In a lathe's headstock this idler reverses the feed drive: it always meshes with a 48-tooth, module 2 gear on the spindle, and in reverse it also drives a sliding 48-tooth gear, both on axes 80 mm from its own. Measured from the spindle gear's left face, that gear reaches to 26 mm; the sliding gear, 12 mm wide, stands at 14 to 26 mm for forward, 27 to 39 mm in neutral and 40 to 52 mm for reverse, and may touch the idler only there, while the idler's fixed 16 mm stud has a shoulder at -0.2 mm and a circlip at 52.2 mm. It runs in splashed oil at up to 3,050 rpm, each mesh carries up to 11.5 N m × 4.23 / 0.048 m = 1,010 N before the leadscrew's shear pin lets go, and 300 are needed a year.

The idler has to mesh at both ends and stay clear of the sliding gear in between, so I make it as two toothed rings on one body. With 48-tooth mates at 80 mm, module 2 gives 32 teeth. The rings lie at 0 to 12 mm and 40 to 52 mm, which leaves 2 mm beside the sliding gear in forward and 1 mm in neutral.

The waist between them is 36 mm in diameter. It passes the sliding gear's tips with 80 - 50 - 18 = 12 mm to spare, and its 28 mm length lets the hob run out, so both rings are cut on one solid piece of C45. A tooth sees 1,010 / (12 × 2 × 0.36) = 117 MPa; the teeth are hardened against wear.

The 22 mm bore is ground for two bushes of oil-soaked sintered bronze, 16 mm long, one at each end. A 4 mm hole through the waist lets splashed oil in between them at rest and at low speed. Above about 220 rpm the pull outward at the waist's surface exceeds the oil's weight and the hole throws it out, so the bushes then run on the oil in their pores; plain bronze won't do.

The part in CadQuery (millimetres):

```python
"""Reverse idler."""

import math
import cadquery as cq


def polar(r, angle, centre=(0, 0)):
    return centre[0] + r * math.cos(math.radians(angle)), centre[1] + r * math.sin(math.radians(angle))


def bearing_of(a, b):
    """The angle at which b lies, seen from a."""
    return math.degrees(math.atan2(b[1] - a[1], b[0] - a[0]))


def apex(a, ra, b, rb):
    """The point at ra from a and rb from b, to the left of the line from a to b."""
    d = math.dist(a, b)
    return polar(ra, bearing_of(a, b) + math.degrees(math.acos((ra * ra + d * d - rb * rb) / (2 * ra * d))), a)


def meshing(phase, count, at, other_count, other_at):
    """The angle at which a gear has a tooth, when its mate has one at phase."""
    line = bearing_of(at, other_at)
    return line + 180 + (180 + (line - phase) * count) / other_count


ORIGIN = (0, 0)
HEAD_M = 2
REVERSE_B = 12
TAKEOFF_T = 48
IDLER_T = 32
TAKEOFF_X = 142.5
REVERSE_X = 156.5
REVERSE_SHIFT = 26
REVERSE = polar(HEAD_M * TAKEOFF_T, 225)
IDLER = apex((0, 0), HEAD_M * (TAKEOFF_T + IDLER_T) / 2, REVERSE, HEAD_M * (TAKEOFF_T + IDLER_T) / 2)
IDLER_END = REVERSE_X + REVERSE_SHIFT + REVERSE_B


def toothed(module, count, phase=0):
    """The outline of a disc with 20 degree involute teeth, one of which stands at the angle phase."""
    pitch, angle = module * count / 2, math.radians(20)
    base, root, tip = pitch * math.cos(angle), pitch - 1.25 * module, pitch + module
    thick = module * (math.pi / 2 - 0.05)

    def involute(r):
        return math.tan(math.acos(base / r)) - math.acos(base / r)

    def half(r):
        return math.degrees(thick / pitch / 2 + involute(pitch) - involute(max(r, base)))

    outline = cq.Workplane("XY")
    for k in range(count):
        middle = phase + 360 * k / count
        up, down = [
            [polar(r, middle + side * half(r)) for r in (root, base, (base + tip) / 2, tip)]
            for side in (-1, 1)
        ]
        outline = outline.lineTo(*up[0]) if k else outline.moveTo(*up[0])
        outline = (
            outline.lineTo(*up[1])
            .threePointArc(up[2], up[3])
            .threePointArc(polar(tip, middle), down[3])
            .threePointArc(down[2], down[1])
            .lineTo(*down[0])
        )
    return outline.close()


def reverse_phase():
    return meshing(0, TAKEOFF_T, ORIGIN, TAKEOFF_T, REVERSE)


far = IDLER_END - REVERSE_B - TAKEOFF_X

takeoff_gear = toothed(HEAD_M, IDLER_T, meshing(0, TAKEOFF_T, ORIGIN, IDLER_T, IDLER)).extrude(REVERSE_B)
reverse_gear = (
    toothed(HEAD_M, IDLER_T, meshing(reverse_phase(), TAKEOFF_T, REVERSE, IDLER_T, IDLER))
    .extrude(REVERSE_B)
    .translate((0, 0, far))
)
hub = cq.Workplane("XY", origin=(0, 0, REVERSE_B)).circle(36 / 2).extrude(far - REVERSE_B)
bore = cq.Workplane("XY").circle(22 / 2).extrude(far + REVERSE_B)
# lets the splash in between its two bushes, at rest and at low speed
splash_hole = cq.Workplane("YZ", origin=(0, 0, (far + REVERSE_B) / 2)).circle(4 / 2).extrude(20)

result = takeoff_gear.union(hub).union(reverse_gear).cut(bore).cut(splash_hole)
```
